A gearmotor has to be held against the inside of a toy robot's frame so that its shaft passes out through the frame to a track pulley. Take the shaft axis as datum. The gearbox is 25 mm in diameter, with a boss of 7 mm diameter and 2.5 mm length and two M3 threads 17 mm apart on a horizontal line through the axis. The frame wall is flat and 8 mm thick, with 4.3 mm holes 16 mm above the axis: one straight above, one 16 mm to the side. The wall reaches 4 mm below the axis, and 8 mm past it on the side away from the second hole. The motor stalls at 0.28 N m, and the pulley loads the shaft with up to 50 N, 18.5 mm beyond the frame's inner face. Nothing may hang more than 20 mm below the axis or rise more than 28 mm above it. We need 40,000 a year for indoor use.

A flat plate between gearbox and frame is enough, because the frame wall backs it up round the shaft and the two upper screws. The plate stands out past the wall by 13 mm at one side and 10 mm below, so the sum here counts on the plate alone. It is stamped from 4 mm aluminium 5052-H32 and anodised. The pulley's load tips the motor with 50 N x 22.5 mm = 1.1 N m. Through the row of holes at the shaft about 12.6 mm of width remains on the countersunk face, which gives at most 33 MPa against a yield of about 190 MPa.

The M3 holes are countersunk on the frame side, so that the plate lies flat. A nut straight above the shaft would touch the gearbox, so the upper holes are tapped M4, with nearly six turns in 4 mm. There are three of them, 16 mm apart, and the third is spare. The M3 and M4 holes are narrower than the plate is thick and are drilled, while the larger ones are punched.

A 7.2 mm hole centres the boss. The outline narrows from 42 mm to a 24 mm foot, 14 mm below the axis. Four further 4.3 mm holes serve only when the bracket is used without this motor, because the gearbox crowds them.

The model, in FreeCAD:

```python
"""Motor bracket."""

import FreeCAD as App
import Part
from FreeCAD import Vector

GRID = 8
HOLE = 4.3
M4 = 4
M3_HOLE = 3.4
PITCH = 2 * GRID
BRACKET_T, BRACKET_R, BRACKET_SIDE, BRACKET_KNEE, BRACKET_FOOT = 4, 6, 21, 3, (12, 14)
BRACKET_SPARE = [(PITCH, 0), (-PITCH, 0), (11, -7), (-11, -7)]
BRACKET_TAPPED = [(x, PITCH) for x in (-PITCH, 0, PITCH)]  # the gearbox leaves no room for a nut
BOSS_HOLE, CSK_D = 7.2, 6.8  # for the motor's boss and its ISO 10642 M3 screws
MOTOR_HOLES = 17


def mirrored(half):
    return half + [(-x, y) for x, y in reversed(half)]


def hole(x, y, diameter):
    return Part.makeCylinder(diameter / 2, BRACKET_T, Vector(x, y, 0))


BRACKET_OUTLINE = mirrored([(BRACKET_FOOT[0], -BRACKET_FOOT[1]), (BRACKET_SIDE, -BRACKET_KNEE), (BRACKET_SIDE, BRACKET_SIDE)])

points = [Vector(x, y, 0) for x, y in BRACKET_OUTLINE]
plate = Part.Face(Part.makePolygon(points + points[:1])).extrude(Vector(0, 0, BRACKET_T))
plate = plate.makeFillet(BRACKET_R, [e for e in plate.Edges if e.BoundBox.ZLength > BRACKET_T / 2])

holes = [hole(0, 0, BOSS_HOLE)]
holes += [hole(x, y, HOLE) for x, y in BRACKET_SPARE]
holes += [hole(x, y, M4) for x, y in BRACKET_TAPPED]
for x in (-MOTOR_HOLES / 2, MOTOR_HOLES / 2):
    holes.append(hole(x, 0, M3_HOLE))
    # 90 degree countersink, as deep as its radius
    holes.append(Part.makeCone(0, CSK_D / 2, CSK_D / 2, Vector(x, 0, BRACKET_T - CSK_D / 2)))

result = plate.cut(holes)
Part.show(result)
```
